Push buttons with a flat collar have to sit squarely on the round base wall of a medical robot arm. The wall's outside radius is 124 mm, it is 3 mm thick, and each button passes through a 16.4 mm hole in it. A button has an M16 thread 10 mm long under a collar 22 mm across; inside the wall, a backing 2.5 mm thick and a 3 mm nut share that thread. One of the two buttons is the emergency stop and takes palm blows of 250 N. The part between collar and wall is in plain view and is wiped with alcohol. With two in each arm, 200 are needed a year.

A flat collar on a round wall would touch along a line and rock. This washer is flat on one side and hollowed to a 124 mm radius on the other, so both faces bear fully.

The thread settles its thickness: 10 mm less the nut, the backing and the wall leaves 1.5 mm. Toward its sides it grows to 2.1 mm as the wall curves away. It is 24 mm across, 1 mm more than the collar all round, with a 16.4 mm hole.

It lies outside the wall, so a blow presses it on and does not load the nut. Under the collar, 250 N on π/4 × (22² − 16.4²) = 169 mm² makes 1.5 MPa, a light load for PA12. Printing from powder gives the hollow face directly. The part is then filled and painted gloss black.

The model, in FreeCAD:

```python
"""Button seat. Lies outside the band, so a blow on a button presses it on"""

import FreeCAD as App
import Part
from FreeCAD import Vector

FREE = 0.4  # added to the thread's diameter for a hole that must not centre it
BAND = 248
BUTTONS = dict(thread=16, seat=125.5, backing=118.5, pad=24)  # at the back
start = BUTTONS["backing"]
end = BUTTONS["seat"]

base = Vector(start, 0, 0)
axis = Vector(1, 0, 0)
pad = Part.makeCylinder(BUTTONS["pad"] / 2, end - start, base, axis)
hole = Part.makeCylinder((BUTTONS["thread"] + FREE) / 2, end - start, base, axis)

# turned so that the cylinder's seam stays clear of the pad
band = Part.makeCylinder(BAND / 2, 2 * BUTTONS["pad"], Vector(0, 0, -BUTTONS["pad"]))
band.rotate(Vector(0, 0, 0), Vector(0, 0, 1), 90)

result = pad.cut(hole).cut(band)
Part.show(result)
```
